- Fixes a cylinder's front cap to its barrel, and also gives the machine's mount its thread and its landing face.
- Datum: the seat under the head. The mount's face lies 25 mm ahead of it.
- Behind the seat come 4 mm of cap with a 6.6 mm hole, then the barrel, tapped M6 and 22 deep.
- The cap has an 11.5 mm counterbore, 16 deep. The last 9 mm ahead of it are open, but a 40 mm round step on the cap's axis stands beside the screws, which lie on a 38 mm square.
- The mount brings an M6 screw, which must find full thread to 16 mm deep.
- Four share a peak thrust of 2,800 N. Tightened to 5 N m from the front.
- Four per cylinder, 1,200 a year.

Two M6 threads have to sit in line in one screw, with the driving socket at the same end as the female thread. I turn it from C45 bar, broach the socket and zinc plate it.

The head is 11 mm across and 25 long, so it clears the counterbore by 0.25 mm all round and the step by 1.4 mm. The socket is 6 mm across flats and 3.5 deep. That is just wide enough for the mount's M6 screw to pass through to the thread behind it, which is full to 17 mm.

The tap drill ends 22 mm deep, leaving 3 mm of steel between its corner and the underside of the head. Tightening pulls 5 / (0.2 × 0.006) = 4.2 kN, or 4,200 / 20.1 = 209 MPa in the M6 shank, the weakest section. The peak thrust adds at most 700 N.

A 20 mm shank passes the cap and puts 16 mm into the barrel's aluminium.

The part in FreeCAD (millimetres):

```python
"""Cap screw. Holds the front cap to the barrel; its head takes the M6 screw of a mount. The origin is under the head."""

import math
import FreeCAD as App
import Part
from FreeCAD import Vector

EDGE = 0.3
DRILL_POINT = 140
COARSE = {2.5: 0.45, 3: 0.5, 4: 0.7, 5: 0.8, 6: 1}  # pitches
BOLT_D = 6
HEAD_D = 11
HEAD_L = 25
SHANK_L, HEX_AF, HEX_L, HEX_PILOT = 20, 6, 3.5, 6.2
FEMALE_L, FEMALE_DRILL_L = 20, 22  # full thread to 17 deep, where ISO 15552, size 40, asks 16


def core(d, pitch=None):
    """Tap drill of a metric thread."""
    return d - (pitch or COARSE[d])


def chamfered(contour):
    """A contour's corners as (x, diameter), with its chamfers drawn out."""
    out = []
    for k, (x, d, *size) in enumerate(contour):
        if not size:
            out.append((x, d))
            continue
        for other in (contour[k - 1], contour[(k + 1) % len(contour)]):
            dx, dr = other[0] - x, (other[1] - d) / 2
            step = size[0] / math.hypot(dx, dr)
            out.append((x + dx * step, d + 2 * dr * step))
    return out


def half_section(outside, inside):
    """The face that is revolved about X; both contours run toward +X."""
    corners = [Vector(x, d / 2, 0) for x, d in chamfered(outside + inside[::-1])][::-1]
    return Part.Face(Part.makePolygon(corners + corners[:1]))


def hex_socket(x):
    """The face of the hexagon and its pilot hole, across the axis at x; a corner of the hexagon is on +Y."""

    def at(radius, angle):
        return Vector(x, radius * math.cos(angle), radius * math.sin(angle))

    corner_r = HEX_AF / 2 / math.cos(math.radians(30))
    pilot_r = HEX_PILOT / 2
    half = math.acos(HEX_AF / HEX_PILOT)  # half the angle of the pilot's arc beyond a flat
    edges = []
    for k in range(6):
        middle = math.radians(60 * k + 30)
        start, end = at(pilot_r, middle - half), at(pilot_r, middle + half)
        edges += [
            Part.LineSegment(at(corner_r, math.radians(60 * k)), start).toShape(),
            Part.Arc(start, at(pilot_r, middle), end).toShape(),
            Part.LineSegment(end, at(corner_r, math.radians(60 * (k + 1)))).toShape(),
        ]
    return Part.Face(Part.Wire(edges))


CAP_SCREW_OUTSIDE = [(-HEAD_L, HEAD_D, 0.8), (0, HEAD_D, EDGE), (0, BOLT_D), (SHANK_L, BOLT_D, 0.7)]

point = core(BOLT_D) / 2 / math.tan(math.radians(DRILL_POINT / 2))
CAP_SCREW_INSIDE = [
    (-HEAD_L, BOLT_D),
    (-HEAD_L + FEMALE_L, BOLT_D),
    (-HEAD_L + FEMALE_L, core(BOLT_D)),
    (-HEAD_L + FEMALE_DRILL_L, core(BOLT_D)),
    (-HEAD_L + FEMALE_DRILL_L + point, 0),
    (SHANK_L, 0),
]

screw = half_section(CAP_SCREW_OUTSIDE, CAP_SCREW_INSIDE).revolve(Vector(0, 0, 0), Vector(1, 0, 0), 360)
screw = screw.cut(hex_socket(-HEAD_L).extrude(Vector(HEX_L, 0, 0)))

result = screw.removeSplitter()
Part.show(result)
```
